This part closes the front of a servo motor, carries its front bearing and bolts it to a machine; heights run from the mounting face, minus inward. The machine offers a 60 mm square face, a 50 mm register more than 3 mm deep and four M4 bolts on a 70 mm circle at the corners; the motor's frame ends at -6.5 with a 55 mm bore and M3 threads at (16.5, 26.2) and its quarter turns, the potted winding starts at -15.8 by the frame and -17 at its 31 mm bore, and a 35 x 11 mm bearing lies from -2 to -13 round a 15 mm shaft, with a 16.5 mm ring just ahead of it. The bearing brings 389 N sideways and 220 N forward, its outer ring must be held both ways and not creep at 120 C, the frame joint must stop water jets, and 50,000 are needed a year.

50,000 a year and a shape with a hub, a spigot and a pocket call for die casting, in aluminium A380; the fits and grooves are turned. The plate is 6.5 mm thick, with a 49.99 mm pilot in front and a spigot in the frame's bore behind.

The bearing sits against a front shoulder, which takes the forward load, and a groove of 37 mm behind it holds a retaining ring. The hub ends at -16, short of the winding. A cored ring between hub and spigot keeps thick metal out of the casting.

Two grooves, 0.8 mm deep, squeeze 1 mm O-ring cord by a fifth: one seals the spigot, the other grips the bearing's outer ring when the aluminium grows. The M3 screws enter from the front in notches 4.5 mm deep. A 3 mm head on a 1 mm washer stays 0.5 mm below the mounting face.

CAD program (FreeCAD, mm):

```python
"""Front flange."""

import math

import FreeCAD as App
import Part
from FreeCAD import Vector

SQUARE = 60
BOLT_CIRCLE, BOLT_HOLE = 70, 4.5  # 60 mm servo flange for four M4 bolts
TIE_AT = (16.5, 26.2)  # end shield screws, in a pinwheel
M3_CLEAR = 3.4
CAST_DRAFT = 2
CORE_DRAFT = 4
LEAD_IN = 0.4
SEAL_W = 1.3
SEAL_DEPTH = 0.8
SPIGOT_PLAY = 0.03  # 0.01 to 0.05 within the limits
FLANGE_T, FLANGE_R = 6.5, 4
PILOT_D, PILOT_H = 49.99, 3  # 50 h7
WELL_D, WELL_EDGE, SHAFT_HOLE = 28, 0.5, 18
NOTCH_W, NOTCH_DEPTH = 6.6, 4.5
LIP_T, LIP_RELIEF_D = 1.5, 24
FRONT_SEAT_Z = -2
FRONT_HUB_Z, FRONT_HUB_R = -16, 20.2
FRONT_SPIGOT_L, FRONT_SEAL_Z = 4, -8.5
POCKET_Z, POCKET_R, POCKET_MOUTH_R = -1.5, (21, 23.4), 24.3
FRONT_BEARING = (15, 35, 11, 21.4)  # 6202: bore, outside, width, inner ring
SEAT_PLAY = 0.01
FRONT_CREEP_Z = -7.5  # an O-ring in the bearing seat keeps the outer ring from creeping in the warm aluminium
CLIP_D, CLIP_T, CLIP_GROOVE_W = 37, 1.5, 1.6  # DIN 472, 35 x 1.5
BEARING_SHIM, END_PLAY = (25, 34.9, 0.3), 0.05  # DIN 988, picked at assembly to leave this play
CLIP_Z = FRONT_SEAT_Z - FRONT_BEARING[2] - BEARING_SHIM[2] - END_PLAY - CLIP_T
STATOR_SEAT = 55
EDGE = 0.3
ORIGIN = Vector(0, 0, 0)
UP = Vector(0, 0, 1)


def pinwheel(x, y):
    """A point and its copies at each quarter turn."""
    return [(x, y), (-y, x), (-x, -y), (y, -x)]


def section(points):
    """The half section of a round piece, from (radius, height) corners."""
    corners = [Vector(r, 0, z) for r, z in points]
    return Part.Face(Part.makePolygon(corners + corners[:1]))


def rounded_outline(centres, radius, z):
    """A slot or rounded rectangle, from its arc centres, counterclockwise from the lower left."""
    turn = 360 / len(centres)
    arcs = [Part.makeCircle(radius, Vector(x, y, z), UP, 180 + i * turn, 180 + (i + 1) * turn)
            for i, (x, y) in enumerate(centres)]
    edges = []
    for arc, following in zip(arcs, arcs[1:] + arcs[:1]):
        edges += [arc, Part.makeLine(arc.valueAt(arc.LastParameter), following.valueAt(following.FirstParameter))]
    return Part.Wire(edges)


def drafted(centres, radius, z, height, taper):
    """A rounded outline raised from z, narrowing upwards by the taper angle."""
    top_radius = radius - height * math.tan(math.radians(taper))
    return Part.makeLoft([rounded_outline(centres, radius, z),
                          rounded_outline(centres, top_radius, z + height)], True, True)


def screw_notches():
    """The room of four notches for the flange screws, open to the edge."""
    x, y = TIE_AT
    notch = drafted([(x, y), (x, y + 2 * NOTCH_W)], NOTCH_W / 2, -NOTCH_DEPTH, NOTCH_DEPTH + 1, -CORE_DRAFT)
    floor_edges = [e for e in notch.Edges if e.CenterOfMass.z < -NOTCH_DEPTH + 0.01]
    notch = notch.makeFillet(0.5, floor_edges)
    return [notch.rotated(ORIGIN, UP, angle) for angle in (0, 90, 180, 270)]


def flange_pocket():
    """The cored ring between the bearing hub and the spigot."""
    mouth = -FLANGE_T - FRONT_SPIGOT_L
    pocket = section([(FRONT_HUB_R, FRONT_HUB_Z), (POCKET_R[0], POCKET_Z), (POCKET_R[1], POCKET_Z), (POCKET_MOUTH_R, mouth),
                      (POCKET_MOUTH_R + 0.5, FRONT_HUB_Z)]).revolve(ORIGIN, UP, 360)
    top_edges = [e for e in pocket.Edges if isinstance(e.Curve, Part.Circle) and e.CenterOfMass.z > POCKET_Z - 0.01]
    return pocket.makeFillet(0.9, top_edges)


def seal_groove(radius, z):
    """The ring of an O-ring groove, centred on the surface it is cut into."""
    r0, r1 = radius - SEAL_DEPTH, radius + SEAL_DEPTH
    z0, z1 = z - SEAL_W / 2, z + SEAL_W / 2
    return section([(r0, z0), (r1, z0), (r1, z1), (r0, z1)]).revolve(ORIGIN, UP, 360)


seat = (FRONT_BEARING[1] + SEAT_PLAY) / 2
spigot, spigot_end = (STATOR_SEAT - SPIGOT_PLAY) / 2, -FLANGE_T - FRONT_SPIGOT_L

corner = SQUARE / 2 - FLANGE_R
flange = drafted([(-corner, -corner), (corner, -corner), (corner, corner), (-corner, corner)],
                 FLANGE_R, -FLANGE_T, FLANGE_T, CAST_DRAFT)
flange = flange.cut(screw_notches())

# pilot, spigot and bearing hub
hub = section([(0, PILOT_H), (PILOT_D / 2 - LEAD_IN, PILOT_H), (PILOT_D / 2, PILOT_H - LEAD_IN), (PILOT_D / 2, -FLANGE_T),
               (spigot, -FLANGE_T), (spigot, spigot_end + LEAD_IN), (spigot - LEAD_IN, spigot_end), (POCKET_R[1], spigot_end),
               (POCKET_R[1], FRONT_HUB_Z), (0, FRONT_HUB_Z)]).revolve(ORIGIN, UP, 360)
flange = flange.fuse(hub).removeSplitter()
flange = flange.cut(flange_pocket())

# front well, shaft passage and bearing seat
bore = section([(0, PILOT_H), (WELL_D / 2 + WELL_EDGE, PILOT_H), (WELL_D / 2, PILOT_H - WELL_EDGE), (WELL_D / 2, 0),
                (SHAFT_HOLE / 2 + EDGE, 0), (SHAFT_HOLE / 2, -EDGE), (SHAFT_HOLE / 2, -LIP_T), (LIP_RELIEF_D / 2, -LIP_T), (LIP_RELIEF_D / 2, FRONT_SEAT_Z),
                (seat, FRONT_SEAT_Z), (seat, FRONT_HUB_Z + LEAD_IN), (seat + LEAD_IN, FRONT_HUB_Z), (0, FRONT_HUB_Z)]).revolve(ORIGIN, UP, 360)
flange = flange.cut(bore)
flange = flange.cut(Part.makeCylinder(CLIP_D / 2, CLIP_GROOVE_W, Vector(0, 0, CLIP_Z)))
flange = flange.cut([seal_groove(STATOR_SEAT / 2, FRONT_SEAL_Z), seal_groove(FRONT_BEARING[1] / 2, FRONT_CREEP_Z)])

bolt_at = BOLT_CIRCLE / 2 * math.cos(math.radians(45))
for x, y in pinwheel(bolt_at, bolt_at):
    flange = flange.cut(Part.makeCylinder(BOLT_HOLE / 2, FLANGE_T + 2, Vector(x, y, -FLANGE_T - 1)))
    sink = BOLT_HOLE / 2 + EDGE
    flange = flange.cut(Part.makeCone(0, sink, sink, Vector(x, y, -sink)))
for x, y in pinwheel(*TIE_AT):
    flange = flange.cut(Part.makeCylinder(M3_CLEAR / 2, FLANGE_T + 2, Vector(x, y, -FLANGE_T - 1)))

result = flange.removeSplitter()
Part.show(result)
```
